- This piece supports a pivot pin where a lift arm meets the side rail of a patient table's lift frame.
- Datum: the rail's outer face. The rail is a steel tube 40 mm wide with 2.5 mm walls. Its outer wall can be bored to suit; its inner wall has a 20 mm hole for the pin.
- The arm is a 10 mm plate whose near face lies 27 mm out from the datum. The gap keeps fingers safe.
- The last 4 mm before the arm must stay free for a bush flange and shim rings of 20 x 28 mm.
- The pin is 20 mm in diameter and comes through from the rail's inner face.
- Worst load: about 8 kN across the pin at the arm, with a patient sitting on the leg section.
- The frame is welded, then powder coated.
- Needed: 600 a year.

The finger gap is what makes this piece necessary. A bare 20 mm pin would reach 32 mm from the rail to the middle of the arm, and 8 kN there would bend it to about 326 MPa. A boss round the pin carries that moment into the rail.

I turn it from S355 bar, 28 mm outside and, once reamed, 20 mm inside, 60.5 mm long. It passes through the outer wall and bears on the inside of the far one, so the moment is held by two walls and not by one thin face. Even if the boss took all 256 N m alone, it would see about 161 MPa.

It stands 23 mm out of the rail, which leaves the 4 mm for flange and shims. Its 28 mm face matches the shim rings. It is a plain sleeve with no shoulder, welded where it enters the tube.

A bore finished to 20 mm before welding would not stay open for the pin: the weld draws it in, and a powder coat 0.06 to 0.1 mm thick would take another 0.12 to 0.2 mm off its diameter. So I turn the bore to 19.7 mm, which leaves 0.3 mm for the reamer. After welding, ream it to 20 H8 together with the hole in the far wall, then plug the bore and mask the 28 mm face before coating. The model below shows the bore as reamed.

The part in build123d (millimetres):

```python
"""Lift boss."""

from build123d import *

WALL = 2.5
FINGER_GAP = 27  # between frames that pass or close on each other; IEC 60601-1 asks for 25
LIFT_W = 40
PIN_D = 20
PIN_BOSS = 28
PIVOT_ROOM = 4
BOSS_OUT = FINGER_GAP - PIVOT_ROOM
Z = Vector(0, 0, 1)
UP = (Align.CENTER, Align.CENTER, Align.MIN)


def on(point, way=Z, x=None):
    return Plane(Vector(point), x_dir=x, z_dir=way).location


def round_bar(d, points, way, length, mode=Mode.ADD):
    with Locations(*[on(p, way) for p in points]):
        Cylinder(d / 2, length, align=UP, mode=mode)


def drill(d, points, way, depth):
    round_bar(d, points, way, depth, Mode.SUBTRACT)


d = PIN_BOSS
pin = PIN_D  # turned to 19.7, and reamed to 20 H8 after welding; plugged, and the end face masked, before coating
inside = LIFT_W - WALL

long = inside + BOSS_OUT
with BuildPart() as boss:
    round_bar(d, [(0, 0, -inside)], Z, long)
    drill(pin, [(0, 0, -inside)], Z, long)

result = boss.part
```
